The side frame of a small robot's scoop stands on a cross axle that runs the width of the scoop. This part is the frame's foot: it locks the frame to the axle so that it cannot rotate about it.

Datum: the lower frame pin, with all pins and the axle parallel to Z.
- Frame pins: friction pins 4.97 mm across at (0, 0) and (0, 16), with collars 5.9 mm across, half sunk in each part.
- A short pin of the same size at (−8, 0), which carries a bush.
- Axle at (8, 2): a cross 4.8 mm over its arms, with ribs 1.8 mm wide along X and Y.
- Room: a layer 8 mm thick; another post begins at X −18.7.
- Load: 4 N along −Y, acting 39 mm from the axle on its −X side, when the scoop hits something.

One a year, indoors.

The collision puts 4 × 39 = 156 N·mm on the axle, so this foot needs a cross hole as well as pin holes. No stock beam has holes at this offset. I print the part in ABS, 7.8 mm thick, then ream three round holes to 4.9 mm and broach the cross 0.07 mm undersize, so that it grips without play.

Arms 7.4 mm wide join the four holes. A quarter ellipse of 15 × 20 mm fills the corner between the pins at (−8, 0) and (0, 16), so the two arms act as one plate and do not flex like an L. It stops 3.7 mm short of the next post.

The cross bears on four flanks of 1.5 × 7.8 mm at a mean radius of 1.65 mm. That gives 156/(4 × 11.7 × 1.65) = 2 MPa, which ABS carries easily.

The part in FreeCAD (millimetres):

```python
"""Quadrant. The side frame's foot: a quarter ellipse with a tail that is keyed on the cross axle."""

import math
import FreeCAD as App
import Part
from FreeCAD import Vector

PITCH = 8
BEAM_W, BEAM_T = 7.4, 7.8
HOLE, CBORE, CBORE_DEEP = 4.9, 6.2, 0.8
CROSS, CROSS_RIB = 4.8, 1.8
GRIP = 0.07
GATE_AT, QUADRANT = (-PITCH, -87, 6), (15, 20)
QUADRANT_KEY = Vector(-GATE_AT[0], PITCH - GATE_AT[2], 0)


def rim(centre, angle):
    """The point of a bar's round end at an angle in degrees."""
    a = math.radians(angle)
    return centre + Vector(math.cos(a), math.sin(a), 0) * (BEAM_W / 2)


def line(a, b):
    return Part.LineSegment(a, b).toShape()


def arc(centre, start, end):
    """An arc of a bar's round end."""
    return Part.Arc(rim(centre, start), rim(centre, (start + end) / 2), rim(centre, end)).toShape()


def pin_hole():
    """What a pin hole takes away, with its two counterbores."""
    hole = Part.makeCylinder(HOLE / 2, BEAM_T, Vector(0, 0, -BEAM_T / 2))
    return hole.fuse([
        Part.makeCylinder(CBORE / 2, CBORE_DEEP, Vector(0, 0, z))
        for z in (BEAM_T / 2 - CBORE_DEEP, -BEAM_T / 2)
    ])


def cross_hole(size=CROSS - GRIP, rib=CROSS_RIB - GRIP):
    """What a Technic cross axle's hole takes away."""
    flat = Part.makeBox(size, rib, BEAM_T, Vector(-size / 2, -rib / 2, -BEAM_T / 2))
    upright = Part.makeBox(rib, size, BEAM_T, Vector(-rib / 2, -size / 2, -BEAM_T / 2))
    return flat.fuse(upright)


origin, left, top = Vector(0, 0, 0), Vector(-PITCH, 0, 0), Vector(0, 2 * PITCH, 0)
tail = math.atan2(QUADRANT_KEY.y, QUADRANT_KEY.x)
tilt = math.degrees(tail)

# Where the tail's upper side meets the upright arm
corner = Vector(BEAM_W / 2, BEAM_W / 2 * (math.tan(tail) + 1 / math.cos(tail)), 0)

ellipse_left, ellipse_top = Vector(-QUADRANT[0], 0, 0), Vector(0, QUADRANT[1], 0)
ellipse = Part.Ellipse(ellipse_top, ellipse_left, origin)

outline = Part.Face(Part.Wire([
    line(ellipse_left, rim(left, 180)),
    arc(left, 180, 270),
    line(rim(left, 270), rim(origin, 270)),
    arc(origin, 270, 270 + tilt),
    line(rim(origin, 270 + tilt), rim(QUADRANT_KEY, 270 + tilt)),
    arc(QUADRANT_KEY, 270 + tilt, 450 + tilt),
    line(rim(QUADRANT_KEY, 450 + tilt), corner),
    line(corner, rim(top, 0)),
    arc(top, 0, 90),
    line(rim(top, 90), ellipse_top),
    Part.ArcOfEllipse(ellipse, 0, math.pi / 2).toShape(),
]))

upper = outline.extrude(Vector(0, 0, BEAM_T / 2))
lower = outline.extrude(Vector(0, 0, -BEAM_T / 2))
part = upper.fuse(lower).removeSplitter()

round_hole, key_hole = pin_hole(), cross_hole()
for p in (left, origin, top):
    part = part.cut(round_hole.translated(p))
part = part.cut(key_hole.translated(QUADRANT_KEY))

result = part
Part.show(result)
```
